Each end of a 400 V motor's stator stack needs a part that keeps the coils off the steel and in shape while a needle winds them; with two in a motor, that makes 6,000 a year. The stack has a 42 mm bore and twelve teeth, 6 mm wide, with slots from 22.5 to 32.5 mm off the axis, measured along the tooth, and 2.9 mm mouths; slot liners stand 3 mm out of it, and the coils lie between 23 and 32.15 mm, measured in the same way, and rise to 7.2 mm above the stack's face. At one end a flat ring-shaped circuit board must rest 8.5 mm above that face, the housing's bore is 73 mm at the narrowest, the rotor is 41 mm across, and the winding may reach 135 °C.

Heat, voltage and 6,000 pieces a year point to injection moulding in PPS-GF40. A 3 mm base repeats the stack's slots and covers teeth and yoke. It gives 3 mm of creepage from the end turns to the steel and ends level with the liners.

At the inner edge each tooth carries a lip 7.5 mm wide, which rises to 6.5 mm and keeps the turns from slipping toward the rotor. The outer rim is 1.5 mm thick at its foot and 8.5 mm high. It fences the coils from the housing, and the board rests on it with more than 1 mm over the copper.

The 71 mm outside clears the housing by 1 mm or more, and the 42.4 mm bore stays behind the stack's own. Rim and lips have 1° of draft, the rim's inside 1.5°, and all stand on one side, so the mould parts at the flat face. The same moulding fits both ends.

CAD program (CadQuery, mm):

```python
"""End insulator."""

import math
import cadquery as cq

DRAFT = 1
SLOTS = 12
TOOTH_W = 6
SHOE_AT = 22.5
YOKE_AT = 32.5
SLOT_MOUTH = 2.9
SLOT_R = 0.5
INSULATOR_T = 3  # with the liners, which stand out as far: the creepage from the end turns to the stack
INSULATOR_D, INSULATOR_BORE, RIM_H, RIM_T, LIP_T, LIP_W, LIP_H = 71, 42.4, 8.5, 1.5, 1.1, 7.5, 6.5


def lean(height, angle):
    """What draft takes off a diameter over that height."""
    return 2 * height * math.tan(math.radians(angle))


def half_section(outline):
    return cq.Workplane("XZ").polyline([(d / 2, z) for d, z in outline]).close()


def slot_corners():
    """The winding slot between the tooth on x and the next, without its mouth."""
    half = math.radians(180 / SLOTS)
    side = [(SHOE_AT, SHOE_AT * math.tan(half)), (SHOE_AT, TOOTH_W / 2), (YOKE_AT, TOOTH_W / 2), (YOKE_AT, YOKE_AT * math.tan(half))]
    c, s = math.cos(2 * half), math.sin(2 * half)
    return side + [(u * c + v * s, u * s - v * c) for u, v in (side[2], side[1])]


def slot_cutter():
    """That slot with its mouth, which runs on into the bore."""
    corners = slot_corners()
    outline = cq.Sketch().polygon(corners + corners[:1]).vertices().fillet(SLOT_R)
    mouth = (
        cq.Workplane("XY")
        .box(6, SLOT_MOUTH, INSULATOR_T, centered=(True, True, False))
        .translate((SHOE_AT, 0, 0))
        .rotate((0, 0, 0), (0, 0, 1), 180 / SLOTS)
    )
    return cq.Workplane("XY").placeSketch(outline).extrude(INSULATOR_T).union(mouth)


rim = INSULATOR_D - 2 * RIM_T
insulator = half_section([
    (INSULATOR_BORE, 0), (INSULATOR_D, 0), (INSULATOR_D - lean(RIM_H, DRAFT), RIM_H), (rim + lean(RIM_H, DRAFT), RIM_H), (rim, INSULATOR_T), (INSULATOR_BORE, INSULATOR_T),
]).revolve(360, (0, 0, 0), (0, 1, 0))

slot = slot_cutter()
for k in range(SLOTS):
    insulator = insulator.cut(slot.rotate((0, 0, 0), (0, 0, 1), k * 360 / SLOTS))

lips = (
    cq.Workplane("XY", origin=(0, 0, INSULATOR_T))
    .polarArray((SHOE_AT + INSULATOR_BORE / 2) / 2, 0, 360, SLOTS)
    .rect(LIP_T, LIP_W)
    .extrude(LIP_H - INSULATOR_T, taper=DRAFT)
)

result = insulator.union(lips)
```
